- Fixed body of a hand-turned tap switch, hung through an oil tank's cover. Sizes are from the cover's underside.
- Cover: 5 thick, hole Ø23 with two opposite slots, 5.3 and 3.8 wide, reaching 15.25 from the axis. Above it come a 17 high ring with matching slots and a 14 high nut, M22 x 1.5.
- Gasket below the cover: 31 bore, 44 outside, 3 thick, squeezed by a fifth.
- Spindle: Ø13.9, O-rings of 2.5 cord on Ø9.6, at 8 and 26 up.
- Rotor: Ø24 stem from 7 down; Ø88 plate from 59 down. A cross pin, 5 × 40, lies 21 down and must stop at ±36° against 4 Nm.
- Eighteen Ø10 contacts with M5 studs, seated 58 down on a 55 radius: three groups of six, 18° apart, 1.2 kV between groups.
- Oil to 115 °C, filled under vacuum. 500 a year.

One moulding replaces a bearing, a seal body and a contact plate. PBT with 30 % glass insulates and keeps its size in hot oil.

A bell with 4 mm walls widens from Ø48 under the cover to Ø88 over the rotor. Its Ø134 rim holds the contacts. Between the groups, barriers 12 high stand on both faces of the rim.

The neck carries the M22 thread and two keys, 5 and 3.5 wide, so it fits the cover one way only. A ridge 2.4 high stops the gasket at a fifth of squeeze. The bore is reamed to 14: that leaves 2.2 for the 2.5 cord, which is 12 % of squeeze.

Four ribs inside catch both ends of the cross pin. At 4 Nm each loaded rib takes 4,000/(2 × 16.5) = 120 N.

Two holes in the shoulder let trapped air out during filling.

The model, in CadQuery:

```python
"""Switch housing."""

import math
import cadquery as cq

ROOT_R = 0.5  # at the neck's foot, the ridge's inner foot and the roots of the four stop ribs
RIM_Z = 692
STOP_T = 6
UNDER_Z = RIM_Z + STOP_T
TAP_STEP = 18
TAP_POSITIONS = 5
TAP_SWING = TAP_STEP * (TAP_POSITIONS - 1) / 2
NECK_D, NECK_FOOT_D, NECK_THREAD_Z, NECK_TOP = 22, 22.5, 718, 735
NECK_KEYS = {90: 5, 270: 3.5}
NECK_KEY_R = 15
NECK_KEY_H = 18
DRAFT = 0.6  # degrees
SPINDLE_D = 14
SWITCH_GASKET_GAP = 2.4
SWITCH_STOP_D = 31
SWITCH_Z = UNDER_Z - SWITCH_GASKET_GAP
BELL_TOP_D, BELL_MOUTH_D, BELL_RIM_D, BELL_H, BELL_WALL = 48, 88, 134, 56, 4
PHASE_RIB_T, PHASE_RIB_H, PHASE_RIB_R = 2.5, 12, 45.5
CROSS_PIN_D = 5
CROSS_PIN_Z = 677
CONTACT_R = 55
CONTACT_STUD = 5
PHASE_ANGLES = (240, 120, 0)
ROTOR_STEM_D = 24


def half_section(*corners):
    """The section (radius, z) of a round piece, with corners (u, v), or (u, v, radius) where a corner is rounded."""
    points = [c[:2] for c in corners]
    sketch = cq.Sketch().polygon(points + points[:1])
    for corner in corners:
        if len(corner) == 3:
            nearest = cq.selectors.NearestToPointSelector((*corner[:2], 0))
            sketch = sketch.vertices(nearest).fillet(corner[2]).reset()
    return sketch


def row(count, pitch, middle=0):
    return [middle + (i - (count - 1) / 2) * pitch for i in range(count)]


def polar(radius, angle):
    return radius * math.cos(math.radians(angle)), radius * math.sin(math.radians(angle))


CONTACT_ANGLES = [a for phase in PHASE_ANGLES for a in row(TAP_POSITIONS + 1, TAP_STEP, phase)]


def radial_rib(inner, outer, width, z, height, angle):
    """A drafted rib with rounded corners, from radius inner to outer, standing on z (hanging if height < 0)."""
    section = cq.Sketch().rect(outer - inner, width).vertices().fillet(0.8).reset()
    return (
        cq.Workplane("XY", origin=((inner + outer) / 2, 0, z))
        .placeSketch(section)
        .extrude(height, taper=DRAFT)
        .rotate((0, 0, 0), (0, 0, 1), angle)
    )


def housing_moulding():
    """Bell with a keyed neck, threaded at its top, and a ridge that stops the gasket's squeeze. Its rim carries the contacts, with a barrier
    between the phases; four ribs stop both ends of the cross pin at the end taps. z = 0 is its seal face."""
    top, mouth, rim, neck = BELL_TOP_D / 2, BELL_MOUTH_D / 2, BELL_RIM_D / 2, NECK_TOP - SWITCH_Z
    rib_t, rib_r, rib_z = 3, ROTOR_STEM_D / 2 + 1, CROSS_PIN_Z - SWITCH_Z - CROSS_PIN_D
    bore, stop = SPINDLE_D / 2, SWITCH_STOP_D / 2

    rib_h = -rib_z - BELL_WALL / 2
    spread = 2 * rib_h * math.tan(math.radians(DRAFT))
    within = cq.Solid.makeCone(mouth - 2, top - 2, BELL_H - BELL_WALL, pnt=cq.Vector(0, 0, BELL_WALL - BELL_H))
    ribs = (
        cq.Workplane("XY", origin=(rib_r + top / 2, (CROSS_PIN_D + rib_t + 0.05) / 2, rib_z))
        .rect(top, rib_t)
        .workplane(offset=rib_h)
        .rect(top + spread, rib_t + spread)
        .loft()
        .rotate((0, 0, 0), (0, 0, 1), TAP_SWING)
        .intersect(cq.Workplane(obj=within))
        .mirror("XZ", union=True)
        .mirror("YZ", union=True)
    )

    section = half_section(
        (0, neck), (NECK_D / 2 - 0.5, neck), (NECK_D / 2, neck - 0.5), (NECK_D / 2, NECK_THREAD_Z - SWITCH_Z), (NECK_FOOT_D / 2, 0, ROOT_R),
        (stop - 2.2, 0, ROOT_R), (stop - 2.1, SWITCH_GASKET_GAP), (stop - 0.1, SWITCH_GASKET_GAP), (stop, 0), (top, 0, 2.5),
        (mouth, BELL_WALL - BELL_H, 2), (rim - 0.1, BELL_WALL - BELL_H, 1),
        (rim, -BELL_H), (mouth - 3, -BELL_H, 4), (top - 3, -BELL_WALL, 1), (0, -BELL_WALL),
    )
    bell = cq.Workplane("XZ").placeSketch(section).revolve(360, (0, 0, 0), (0, 1, 0))

    def at_rib_root(edge):
        middle = cq.Vertex.makeVertex(*edge.positionAt(0.5).toTuple())
        return middle.distance(bell.val()) < 0.001 and middle.distance(ribs.val()) < 0.001

    housing = bell.union(ribs).edges().filter(at_rib_root).fillet(ROOT_R)

    # the two keys on the neck
    for angle, width in NECK_KEYS.items():
        housing = housing.union(radial_rib(SPINDLE_D / 2 + 1, NECK_KEY_R, width, 0, NECK_KEY_H, angle))

    # the barriers between the phases, above and below the rim
    for z, inner, way in ((BELL_WALL - BELL_H, mouth - 2, 1), (-BELL_H, PHASE_RIB_R, -1)):
        for phase in PHASE_ANGLES:
            housing = housing.union(radial_rib(inner, rim - 2.5, PHASE_RIB_T, z, way * PHASE_RIB_H, phase + 180))

    # a lead-in for the O-rings
    lead_in = cq.Solid.makeCone(bore + 2.5, bore - 0.15, BELL_WALL + SWITCH_GASKET_GAP, pnt=cq.Vector(0, 0, -BELL_WALL))
    housing = housing.cut(cq.Workplane(obj=lead_in))

    studs = (
        cq.Workplane("XY", origin=(0, 0, -BELL_H))
        .pushPoints([polar(CONTACT_R, a) for a in CONTACT_ANGLES])
        .circle(CONTACT_STUD / 2 + 0.1)
        .extrude(BELL_WALL)
    )
    housing = housing.cut(studs)

    for y in (top + 1.5, -top - 1.5):
        vent = cq.Solid.makeCone(2.2, 2.7, BELL_H / 2, pnt=cq.Vector(0, y, -BELL_H / 2))
        housing = housing.cut(cq.Workplane(obj=vent))  # lets the air out as the tank fills
    return housing


spindle_bore = (
    cq.Workplane("XY", origin=(0, 0, -BELL_H))
    .circle(SPINDLE_D / 2)
    .extrude(BELL_H + NECK_TOP - SWITCH_Z + 1)
)
result = housing_moulding().cut(spindle_bore)  # reamed for the O-rings
```
